A braided cable sleeve runs in a loop between two links of a robot arm. At each end a collar has to grip the braid and fix it to a plastic cover.

- Sleeve: 20 mm outside, braid 0.5 mm thick.
- Inside the sleeve's end stands a ferrule: a flange of 23 x 1.5 mm resting on the cover, and above it a stem of 19.4 mm that ends 8 mm over the cover. The braid lies over both.
- Cover: 4 mm thick, flat, with three M3 clearance holes evenly spaced on a 31 mm circle. Screws come from inside, and no fastener may show outside.
- The elbow twists the sleeve by up to 120° each way, so nothing sharp may touch it.
- Number needed: 200 a year.

The collar grips by squeezing the braid against the ferrule. A bore of 20.2 mm leaves 0.4 mm around the 19.4 mm stem, less than the braid's 0.5. The recess underneath is 1.9 mm deep, so the braid is pinched to 0.4 mm over the flange as well. Both mouths of the bore are chamfered where the sleeve bends and twists.

It is a plain ring, so it is turned from acetal bar, which is smooth against the braid and takes threads. The outside is 40 x 10 mm. That leaves 3 mm of wall outside the screws and 2.3 mm between them and the recess. The three M3 threads are blind, 7 mm deep, with 2.2 mm left above the drilled core, so the top stays closed. An M3 x 10 screw through the 4 mm cover uses 6 mm of them.

The model, in FreeCAD:

```python
"""Loop collar."""

import math
import FreeCAD as App
import Part
from FreeCAD import Vector

COLLAR_D, COLLAR_H, LOOP_D = 40, 10, 20
PITCH = {2: 0.4, 3: 0.5, 4: 0.7, 5: 0.8, 6: 1}
LEAD_IN = 0.5
COLLAR_CIRCLE = 31
COLLAR_THREAD = 7
COLLAR_CORE = 7.8
FERRULE_FLANGE = 23
FERRULE_FLANGE_T = 1.5
BRAID_GAP = 0.4  # the sleeve's braid, 0.5 thick, is squeezed to this between ferrule and collar


def polar(radius, angle):
    return radius * math.cos(math.radians(angle)), radius * math.sin(math.radians(angle))


def circle_of(radius, count):
    return [polar(radius, 360 * k / count) for k in range(count)]


COLLAR_SCREWS = circle_of(COLLAR_CIRCLE / 2, 3)


def holes(points, d, start, end):
    return [Part.makeCylinder(d / 2, end - start, Vector(x, y, start)) for x, y in points]


def broken(section):
    """A turned section (radius, height) with its chamfers, which stand as a third number at their corners."""
    points = []
    for before, (r, z, *size), after in zip(section[-1:] + section, section, section[1:] + section[:1]):
        for other in (before, after) if size else ():
            run = math.dist((r, z), other[:2])
            points.append((r + (other[0] - r) * size[0] / run, z + (other[1] - z) * size[0] / run))
        if not size:
            points.append((r, z))
    return points


def turned(section):
    points = [Vector(r, 0, z) for r, z in broken(section)]
    half = Part.Face(Part.makePolygon(points + points[:1]))
    return half.revolve(Vector(0, 0, 0), Vector(0, 0, 1), 360)


COLLAR_BORE = LOOP_D + 0.2


def collar_section():
    bore, recess, deep = COLLAR_BORE / 2, FERRULE_FLANGE / 2 + 0.2, FERRULE_FLANGE_T + BRAID_GAP
    return [(bore, COLLAR_H, LEAD_IN), (COLLAR_D / 2, COLLAR_H, 1), (COLLAR_D / 2, 0), (recess, 0, 0.3), (recess, deep), (bore, deep, LEAD_IN)]


collar = turned(collar_section())
collar = collar.cut(holes(COLLAR_SCREWS, 3, 0, COLLAR_THREAD))
collar = collar.cut(holes(COLLAR_SCREWS, 3 - PITCH[3], 0, COLLAR_CORE))

result = collar
Part.show(result)
```
